A door closer's output shaft is driven by a rack and turns the arm through up to 250 degrees, over 500,000 cycles, and carries up to 50 Nm when the door is forced shut. The rack has module 1.5 and 20 degree flanks, and its reference line lies 9.6 mm from the shaft's axis; 9 mm of pitch radius is wanted. Measured each way from mid-length, thrust washers face the teeth at 12 mm, needle bearings for a 14 mm shaft run from 13.2 to 25.2 mm, and a 14 mm O-ring seals at 27.1 mm. The arm's 10.5 mm square socket rests at 29.5 mm and is 12 mm deep, held by an M5 × 10 screw and washer. Either end may carry the arm, and the other takes a snap-on cap that grips at 36 mm. The shaft enters through a 25 mm hole. Yearly need: 150,000.

A 9 mm pitch radius at module 1.5 means 12 teeth, which would be undercut without a profile shift of at least 0.3; the rack's position gives 0.4. The tips are topped to 22 mm, which keeps a tough core under their case and passes the 25 mm hole.

It is 16MnCr5, turned, hobbed, milled, case-hardened and ground. The 14 mm journals lie below the 15.45 mm root circle, so the hob runs out freely. The teeth are 23.6 mm wide, 0.2 mm clear of each washer.

Both ends are alike: a 10.4 mm square with its corners turned to 13.2 mm, so they pass the seal freely, then a 20 degree cone that leads the seal onto the journal. A 12.2 mm groove in the corners holds the cap. The square stops at 41 mm, 0.5 mm short of the washer, so the screw clamps the arm and not the shaft. Counting only its inscribed circle less the M5 hole, the square sees about 240 MPa at 50 Nm.

CAD program (CadQuery, mm):

```python
"""Pinion."""

from math import acos, cos, pi, radians, sin, tan
import cadquery as cq

POINT = tan(radians(31))  # a 118 degree drill's point, as a share of its radius
MODULE, TEETH, SHIFT, PRESSURE, BACKLASH, GEAR_W = 1.5, 12, 0.4, 20, 0.08, 23.6
TIP_R = 11
PITCH_R, RACK_PITCH = MODULE * TEETH / 2, MODULE * pi
ROOT_R = PITCH_R - MODULE * (1.25 - SHIFT)
JOURNAL_D, SHOULDER_Z, SHAFT_Z, SQUARE, SQUARE_PLAY = 14, 29.5, 41, 10.5, 0.1
END_D, END_CONE, END_CHAMFER = 13.2, 1.1, 2  # the ends pass the shaft seals freely, and a 20 degree cone leads these onto the journals
SNAP_Z, SNAP_W, SNAP_D = 36, 2, 12.2
SCREW_D = 5
SCREW_PITCH = 0.8
SCREW_TAP = 10
SCREW_CORE = 12.5


def slope(angle):
    return tan(radians(angle))


def turned(points):
    """A solid of (radius, height) points, turned about the Z axis."""
    return cq.Workplane("XZ").polyline(points).close().revolve(360, (0, 0, 0), (0, 1, 0))


def tooth_flank():
    """Points of one involute flank, from the base circle to the tip."""
    base = PITCH_R * cos(radians(PRESSURE))
    involute = lambda r: tan(acos(base / r)) - acos(base / r)
    half = (RACK_PITCH / 2 + 2 * SHIFT * MODULE * slope(PRESSURE) - BACKLASH) / (2 * PITCH_R) + involute(PITCH_R)
    radii = [base + (TIP_R - base) * (k / 5) ** 1.5 for k in range(6)]
    return [(r * cos(half - involute(r)), r * sin(half - involute(r))) for r in radii]


def tapped(d, pitch, z):
    """A blind tapped hole for a short screw, down from height z."""
    core_r = (d - pitch) / 2
    return turned([
        (0, z),
        (d / 2, z),
        (d / 2, z - SCREW_TAP),
        (core_r, z - SCREW_TAP),
        (core_r, z - SCREW_CORE),
        (0, z - SCREW_CORE - core_r * POINT),
    ])


flank = tooth_flank()
other_flank = [(x, -y) for x, y in reversed(flank)]
foot_x, foot_y = flank[0][0] / 2, flank[0][1] / 2  # inside the root circle
tooth = (
    cq.Workplane("XY")
    .moveTo(foot_x, foot_y)
    .lineTo(*flank[0])
    .spline(flank[1:], includeCurrent=True)
    .threePointArc((TIP_R, 0), other_flank[0])
    .spline(other_flank[1:], includeCurrent=True)
    .lineTo(foot_x, -foot_y)
    .close()
    .extrude(GEAR_W / 2)
)

pinion = cq.Workplane("XY").circle(ROOT_R).extrude(GEAR_W / 2)
for k in range(TEETH):
    pinion = pinion.union(tooth.rotate((0, 0, 0), (0, 0, 1), 360 / TEETH * k))

shaft = turned([
    (0, 0),
    (JOURNAL_D / 2, 0),
    (JOURNAL_D / 2, SHOULDER_Z - END_CONE),
    (END_D / 2, SHOULDER_Z),
    (END_D / 2, SNAP_Z - SNAP_W / 2),
    (SNAP_D / 2, SNAP_Z - SNAP_W / 2),
    (SNAP_D / 2, SNAP_Z + SNAP_W / 2),
    (END_D / 2, SNAP_Z + SNAP_W / 2),
    (END_D / 2, SHAFT_Z - END_CHAMFER),
    (END_D / 2 - END_CHAMFER, SHAFT_Z),
    (0, SHAFT_Z),
])
around_square = (
    cq.Workplane("XY", origin=(0, 0, SHOULDER_Z))
    .circle(JOURNAL_D)
    .rect(SQUARE - SQUARE_PLAY, SQUARE - SQUARE_PLAY)
    .extrude(SHAFT_Z)
)

result = (
    pinion.union(shaft)
    .cut(around_square)
    .cut(tapped(SCREW_D, SCREW_PITCH, SHAFT_Z))
    .mirror("XY", union=True)
)
```
